- The free end of a 12 mm ball screw turns inside a hollow rod. This part keeps it from swinging against the rod.
- Datum: the screw's end shoulder, 12 mm across. Ahead of it is a journal of 7.98 mm, with a circlip groove that starts 4 mm from the shoulder.
- Rod: steel bore of 23 mm, sliding past at up to 100 mm/s while the screw turns at 600 rpm.
- Air and grease in the rod must get from one side to the other.
- Load: only knocks and the weight of the screw's end.
- 1,000 a year, greased, no service between overhauls.

This is a bumper more than a bearing. Without it the screw's end could swing 5.5 mm before it met the rod. Acetal runs quietly on steel and spares the rod's bore; the bush is turned from rod, with its shoulder face out.

At 22.6 mm outside it leaves 0.2 mm all round, so it doesn't fight the nut over where the axis lies. The 8.1 mm bore slips over the journal, and the 4 mm length fills the space up to the circlip.

The rod drives 415 mm² × 100 mm/s = 42 cm³/s of air past it. Three holes of 2.5 mm on a 16 mm circle add 15 mm² to the 14 mm² of the gap, which keeps the air below 1.5 m/s. The holes lie just outside the screw's shoulder, so it can't cover them.

The part in build123d (millimetres):

```python
"""Tip bush. z = 0 is its face at the circlip; the face at z = 4 lies against the screw's shoulder."""

from build123d import *

EDGE = 0.3  # edge break and lead-in
LEAD_IN = 0.5  # of the outside, which enters the rod
TIP_BUSH_D = 22.6
TIP_BUSH_BORE = 8.1
TIP_BUSH_L = 4
TIP_BUSH_VENTS = 3
TIP_BUSH_VENT_D = 2.5
TIP_BUSH_VENT_PCD = 16
LOW = (Align.CENTER, Align.CENTER, Align.MIN)
CUT = Mode.SUBTRACT


def round_step(d, z0, z1, mode=Mode.ADD, at=((0, 0),)):
    """A cylinder from z0 to z1 in the part that is being built."""
    with Locations(*[(x, y, z0) for x, y in at]):
        Cylinder(d / 2, z1 - z0, align=LOW, mode=mode)


def rims(part, *places):
    """The round edges at each (diameter, z)."""
    return [e for e in part.edges().filter_by(GeomType.CIRCLE) for d, z in places
            if abs(2 * e.radius - d) < 1e-3 and abs(e.arc_center.Z - z) < 1e-3]


with BuildPart() as bush:
    round_step(TIP_BUSH_D, 0, TIP_BUSH_L)
    round_step(TIP_BUSH_BORE, 0, TIP_BUSH_L, CUT)
    chamfer(rims(bush, (TIP_BUSH_D, 0), (TIP_BUSH_D, TIP_BUSH_L)), LEAD_IN)
    chamfer(rims(bush, (TIP_BUSH_BORE, TIP_BUSH_L)), EDGE)
    with BuildSketch():  # air and grease pass here as the rod moves
        with PolarLocations(TIP_BUSH_VENT_PCD / 2, TIP_BUSH_VENTS):
            Circle(TIP_BUSH_VENT_D / 2)
    extrude(amount=TIP_BUSH_L, mode=CUT)

result = bush.part
```
